Steel fingers squeeze the edges of wooden or plastic boards, and something softer has to sit between. The finger's front is flat, 44 mm wide, and hangs 115 mm down from a bar; measure from the bar's lower face. The top board's upper surface is 10 mm below that face, and boards are 20 to 40 mm thick. Two fingers share up to 2.4 kN. They stand about 8 degrees off upright at contact, so the lower edge touches first. The bar turns with them, about an axis 40 mm above its lower face and 17 mm behind the finger's front; the heights given here are for upright fingers. Hydraulic oil may drip from above, and there is cement dust everywhere. Yearly we use 120, and there is no budget for moulds.

Oil rules out natural rubber, so the pad is NBR. It is a plain block, 36 x 40 and 12 thick, cut by water jet from sheet, which needs no mould and doesn't char the edges as a laser would, and glued to the finger.

At 36 wide it leaves 4 mm of steel on each side, so its edges don't hang over. It covers 4 to 44 mm below the bar. At contact the tilt lifts its lower edge by 5 mm, which puts 29 mm of it against the boards: the top one and, with thin boards, the next. Each pad takes up to 1.2 kN, or 1.1 MPa on average over those 29 mm. The finger stays tilted, so the lower edge takes more for as long as it presses, and the 12 mm thickness gives it room to squash. How long the edge lasts has to be tested. Corners of 4 mm keep it from peeling.

The model, in CadQuery:

```python
"""Finger pad, lying on its glued face. y points up the finger, with 0 at the bar's lower face."""

import cadquery as cq

t = 12

result = (
    cq.Workplane("XY")
    .center(0, -24)
    .rect(36, 40)
    .extrude(t)
    .edges("|Z")
    .fillet(4)
)
```
